A worm gearmotor raises and lowers a small sliding door through a rack. Design the gear between them.

- Motor: 0.65 N m at 100 rpm. Its 8 mm shaft stands 15 mm out of the mounting face, with a flat from 3 mm outward.
- A 3 mm plate covers the mounting face; there is free room from 3 to 22 mm.
- Rack: acetal, module 1, 20 degrees, 10 mm wide, its middle 15 mm from the mounting face. The motor's distance from it can follow the gear.
- The door needs at least 50 N, and must travel 300 mm within 4 s.
- The gear must not slip when the door runs against its stop, and comes off with a hand key.
- Dry, no regular greasing; 4,000 a year.

Force and speed pull the radius opposite ways. Getting 50 N from 0.65 N m needs 13 mm or less; 75 mm/s at 100 rpm needs over 7.2 mm. With 24 teeth the pitch radius is 12 mm, which gives 54 N and up to 126 mm/s. That many teeth also need no undercut.

The teeth are 9 mm wide, just inside the rack's 10, and centred on it. Beside them is a hub 18 mm across and 7 long, toward the motor, where the shaft is sure to fill the bore. An M4 set screw goes through the hub's 5 mm wall onto the flat.

That screw decides the material. A plastic hub would creep under it and let the gear slip at a stop. C45 holds the thread, and hobbed steel teeth run dry against acetal. They are thinned by 0.1 mm for backlash. The bore is reamed, with a small lead-in at the hub's end.

The model, in build123d:

```python
"""Pinion. Involute teeth, one of them on +x, above the hub's set screw. z = 0 is the hub's end, 3.5 mm out from the motor's mounting face; z points away from the motor."""

import math
from build123d import *

UP = (0, 0, 1)
REAR = (0, 1, 0)
RIGHT = (1, 0, 0)
ON_BASE, UNDER = (Align.CENTER, Align.CENTER, Align.MIN), (Align.CENTER, Align.CENTER, Align.MAX)
SIDES = (-1, 1)
EDGE = 0.5
MODULE = 1
PINION_TEETH = 24
BACKLASH = 0.1
PINION_R = MODULE * PINION_TEETH / 2
PINION_HUB = 18
PINION_HUB_L = 7
PINION_FACE = 9
MOTOR_SHAFT = 8


def at(point, way=UP, across=None):
    """A place whose z points along way."""
    return Plane(point, x_dir=across or (REAR if way[0] else RIGHT), z_dir=way).location


def bores(places, d, deep):
    with BuildPart() as pins:
        with Locations(*places):
            Cylinder(d / 2, deep, align=UNDER)
    return pins.part


base, root, tip = PINION_R * math.cos(math.radians(20)), PINION_R - 1.25 * MODULE, PINION_R + MODULE
involute = lambda r: math.tan(a := math.acos(min(base / r, 1))) - a
half = lambda r: (math.pi * MODULE / 2 - BACKLASH) / (2 * PINION_R) + involute(PINION_R) - involute(r)
point = lambda r, k: (r * math.cos(half(r)), k * r * math.sin(half(r)))
with BuildSketch() as tooth:
    with BuildLine():
        for k in SIDES:
            Line(point(root - 0.2, k), point(base, k))
            ThreePointArc(point(base, k), point(PINION_R, k), point(tip, k))
        RadiusArc(point(tip, 1), point(tip, -1), tip)
        Line(point(root - 0.2, -1), point(root - 0.2, 1))
    make_face()
with BuildPart() as pinion:
    Cylinder(PINION_HUB / 2, PINION_HUB_L, align=ON_BASE)
    with BuildSketch(Plane.XY.offset(PINION_HUB_L)):
        Circle(root)
        with PolarLocations(0, PINION_TEETH):
            add(tooth.sketch)
    extrude(amount=PINION_FACE)
    Hole(MOTOR_SHAFT / 2)  # H7
    Cone(MOTOR_SHAFT / 2 + EDGE, MOTOR_SHAFT / 2, EDGE, align=ON_BASE, mode=Mode.SUBTRACT)
    add(bores([at((PINION_HUB, 0, PINION_HUB_L / 2), RIGHT)], 4, PINION_HUB), mode=Mode.SUBTRACT)

result = pinion.part
```
